A robot, or some other machine of up to 300 kg, is bolted to a welded steel deck 20 mm thick that moves and stops hard. The deck comes out of welding uneven, and the machine needs a true plane to stand on, 19.5 mm above it.

Design the piece that provides this plane at one bolt. Eight are spread over the deck, some left free for other machines; at 20 decks a year we need 160. Each point must offer an M16 bolt, which may go on down into the deck, and a 10 mm dowel 40 mm beside it.

In an emergency stop one point sees about 3.5 kN down or 2 kN up, with 1 kN sideways. At two of the eight points the underside of the deck can't be reached once the trolley is built.

Grinding a whole deck would mean removing a lot of metal to reach its lowest spot. Eight small pads leave only 8,000 mm² each to grind, in one pass over all of them after welding.

Each pad is S235 plate, 100 × 80 mm and 20 mm thick, cut and welded to the deck all round, then ground down by 0.5 mm. The size leaves steel around both holes and a broad foot for the machine.

The M16 thread sits 20 mm to one side of the middle. Tapped through pad and deck together, it is 39.5 mm long, so no nut is needed underneath. That is far more than 2 kN asks, and it stands up to repeated changes of machine.

The reamed dowel hole lies 20 mm to the other side. It takes the sideways force and brings a machine back to the same place.

CAD program (FreeCAD, mm):

```python
"""Deck pad."""

import FreeCAD as App
import Part
from FreeCAD import Vector

GRIND = 0.5  # ground off the top after welding
DOWEL = 10
DECK_PAD = (100, 80, 20 - GRIND)
DECK_PAD_HOLES = (-20, 20)  # M16 through pad and deck, and dowel, for the carried machine


def through(points, d, t):
    return [Part.makeCylinder(d / 2, t, Vector(x, y, 0)) for x, y in points]


length, width, thickness = DECK_PAD
pad = Part.makeBox(length, width, thickness, Vector(-length / 2, -width / 2, 0))
pad = pad.cut(through([(DECK_PAD_HOLES[0], 0)], 16, thickness))
pad = pad.cut(through([(DECK_PAD_HOLES[1], 0)], DOWEL, thickness))

result = pad
Part.show(result)
```
